The catch of a car door latch turns on a shaft and holds the pillar's striker. Datum: shaft axis, door shut, angles from x.

- Shaft 7.85 mm. Room along it: 5.3 mm.
- Striker: 8 mm bar at (13, 0), entering along +y. It gets a 1.5 mm elastomer lining with 0.1 mm of play, keyed through the catch at (6.5, 10) and (12, -10).
- Pawl: pivot at (36, 1), nose at 24 mm radius, bite 3.5 mm. It must also hold the catch 24 degrees before full latch, and ride on its rim when open, 61 degrees back.
- Stops: when open, at -161 degrees, radius 13.6 to 17.8 mm; 15 degrees past shut, at 122 degrees, radius 16 to 26.5 mm.
- A 1 mm spring wire hooks in at radius 11.1 mm, 209 degrees.
- Crash: 8,900 N from the striker along -y, with 6,215 N at the pawl; or 11,000 N along the shaft.
- 200,000 a year.

The pawl's 6,215 N lands on about 2.3 x 5 mm of flat step, 540 MPa, so the catch is 42CrMo4 at 45 HRC. It is blanked from 5 mm strip, its 8 mm bore is reamed and both steps are ground.

The fork is 11.2 mm wide: bar, play and lining. It leans 12 degrees, and its front prong reaches 6 mm past the bar's centre against 3.6 mm for the rear one. The long prong takes the opening load and still hooks the bar at half latch.

The steps are cut 5 and 4 mm deep, more than the bite, and lie square to the pawl's length so that load does not lift it. Their corners have 0.5 mm radii. Behind them a rim of 21.5 mm radius carries the pawl while the door is open.

The hub shrinks to 12.8 mm radius. A notch in it takes the spring, and a heel at 16.5 mm meets the open stop. Two 3 mm holes key the lining.

The model, in FreeCAD:

```python
"""Catch."""

import FreeCAD as App
import Part
from FreeCAD import Vector
from math import acos, atan2, cos, degrees, dist, hypot, radians, sin, sqrt


def polar(r, angle, about=(0, 0)):
    return (about[0] + r * cos(radians(angle)), about[1] + r * sin(radians(angle)))


def bearing(point, about=(0, 0)):
    return degrees(atan2(point[1] - about[1], point[0] - about[0]))


def turned(point, angle, about=(0, 0)):
    """A lever's point, turned about its pivot, which lies at about."""
    return polar(dist((0, 0), point), bearing(point) + angle, about)


CATCH_AT = (0, 0)
PAWL_AT = (36, 1)
HALF = 37
FULL = 61
BORE = 8
STRIKER_X = 13
STRIKER_D = 8
CATCH_T = 5
CATCH_R = 21.5
PAWL_R = 24
BITE = 3.5
HUB_R, NOTCH_R, HEEL_R, BELLY, RIM_END, HEEL = 12.8, 9.8, 16.5, (18.8, -50), 107, -100
FORK = STRIKER_D / 2 + 0.1
LINING = 1.5
KEY_D = 3
FORK_LEAN, REAR_PRONG, FRONT_PRONG = 12, 3.6, 6  # the fork leans, so that its long front prong hooks the striker at half latch too
SPAN = dist(CATCH_AT, PAWL_AT)
TOOTH_ANGLE = bearing(CATCH_AT, PAWL_AT) % 360 - degrees(acos((SPAN**2 + PAWL_R**2 - CATCH_R**2) / (2 * SPAN * PAWL_R)))
DROP = degrees(BITE / PAWL_R)
STEP_ANGLE = TOOTH_ANGLE + DROP / 2  # the way that the pawl pushes on a step
STEP_TIP = polar(PAWL_R, TOOTH_ANGLE, PAWL_AT)
STEPS = [[turned(p, angle) for p in (polar(depth, STEP_ANGLE + 90, STEP_TIP), STEP_TIP)] for depth, angle in ((5, 0), (4, FULL - HALF))]  # root and tip: full latch, half latch


def in_fork(along, across):
    """A point of the shut catch, measured from the striker's centre along the fork and across it."""
    return turned((along, across), FORK_LEAN, (STRIKER_X, 0))


CATCH_HOLES = [((0, 0), BORE), ((6.5, 10), KEY_D), ((12, -10), KEY_D)]
CATCH_WIRE = 1
CATCH_COIL = 6.5
CATCH_LEG = 9
CATCH_HOOK = 148
CATCH_HOOK_R = hypot(CATCH_COIL, CATCH_LEG)


def lines(*points):
    return [Part.LineSegment(Vector(*a), Vector(*b)).toShape() for a, b in zip(points, points[1:])]


def arc(start, middle, end):
    return Part.Arc(Vector(*start), Vector(*middle), Vector(*end)).toShape()


def radius_arc(start, end, r):
    """The short anticlockwise arc of radius r from start to end."""
    chord = dist(start, end)
    rise = r - sqrt(r**2 - (chord / 2) ** 2)
    middle = ((start[0] + end[0]) / 2, (start[1] + end[1]) / 2)
    return arc(start, polar(rise, bearing(end, start) - 90, middle), end)


def catch_blank(thickness):
    """The catch as it lies when fully latched: fork, two steps, the rim that the pawl rides on, the spring's notch, and the heel that backs the front prong"""
    (root, tip), (half_root, half_tip) = STEPS
    fork, hook = FORK + LINING, CATCH_HOOK + FULL - degrees(CATCH_WIRE / 2 / CATCH_HOOK_R)
    rear, front, valley = in_fork(REAR_PRONG, fork), in_fork(FRONT_PRONG, -fork), turned(half_root, -5)
    rim_end, heel = polar(CATCH_R, RIM_END), polar(HEEL_R, HEEL)
    necks, notch = [polar(HUB_R, angle) for angle in (RIM_END, HEEL)], [polar(r, hook) for r in (HUB_R, NOTCH_R)]
    outline = [
        *lines(in_fork(0.5, fork), rear, root, tip, valley, half_root, half_tip),
        radius_arc(half_tip, rim_end, CATCH_R),
        *lines(rim_end, necks[0]),
        radius_arc(necks[0], notch[0], HUB_R),
        *lines(*notch),
        radius_arc(notch[1], necks[1], HUB_R),
        *lines(necks[1], heel),
        arc(heel, polar(*BELLY), front),
        *lines(front, in_fork(0.5, -fork)),
        arc(in_fork(0.5, -fork), in_fork(0.5 - fork, 0), in_fork(0.5, fork)),
    ]
    blank = Part.Face(Part.Wire(outline)).extrude(Vector(0, 0, -thickness))
    for corners, r in (((root, tip, half_root, half_tip, *notch), 0.5), ((rear, front, heel, rim_end, necks[1]), 0.8), ((valley, necks[0]), 2)):
        edges = blank.Edges
        middles = [Vector(*c, -thickness / 2) for c in corners]
        blank = blank.makeFillet(r, [min(edges, key=lambda e: e.CenterOfMass.distanceToPoint(m)) for m in middles])
    return blank


thickness = CATCH_T
holes = CATCH_HOLES

piece = catch_blank(thickness)
for at, d in holes:
    piece = piece.cut(Part.makeCylinder(d / 2, thickness, Vector(*at, -thickness)))

result = piece
Part.show(result)
```
